Where the mains cable leaves a refrigerator fan's motor, we need a seal against drips that also spares the sheath from the edge of the hole. The cable is round, 6 mm across.

Take the inner face of the housing wall as datum. The wall is 2.5 mm thick, and its hole is 7.2 mm across once a tray and its lid have closed round it from two sides. Inside the wall there is a space 8.4 mm high and 4.2 mm long before the first cable clamp. That clamp takes the pull, so this piece carries none, but it must not slip out through the hole. It is threaded over the cable before the housing is closed. It lives at -30 to +40 C, often wet. Quantity: 100,000 a year.

The seal has to stay soft at -30 C and in water, so it is EPDM, pressed in a mould that parts at the collar's shoulder.

The bore is 5.7 mm, 5% under the sheath, so it stays where it is put during assembly. The neck is 7.3 mm across and as long as the wall is thick. Its free wall is (7.3 - 5.7) / 2 = 0.8 mm; closed in the hole round the cable it has only (7.2 - 6) / 2 = 0.6 mm. That 25% squeeze seals both the sheath and the joint between tray and lid.

An 8.2 mm collar, 3 mm long, sits inside. It overlaps the hole by 0.5 mm all round and keeps the piece from being drawn out. The outer edges are rounded by 0.5 mm.

The part in FreeCAD (millimetres):

```python
"""Grommet. Its collar bears on the inner face of the housing wall at z = 0. Its bore is 5% under the sheath, which squeezes its neck in the wall by 25%."""

import FreeCAD as App
import Part
from FreeCAD import Vector

NOSE_END_WALL = 2.5
COLLAR_D = 8.2
COLLAR_L = 3
NECK_D = 7.3
GROMMET_BORE = 5.7

collar = Part.makeCylinder(COLLAR_D / 2, COLLAR_L, Vector(0, 0, -COLLAR_L))
neck = Part.makeCylinder(NECK_D / 2, NOSE_END_WALL)
body = collar.fuse(neck)

end_edges = [
    e
    for e in body.Edges
    if min(abs(e.CenterOfMass.z + COLLAR_L), abs(e.CenterOfMass.z - NOSE_END_WALL)) < 1e-4
]
body = body.makeFillet(0.5, end_edges)

bore = Part.makeCylinder(GROMMET_BORE / 2, COLLAR_L + NOSE_END_WALL, Vector(0, 0, -COLLAR_L))
result = body.cut(bore)
Part.show(result)
```
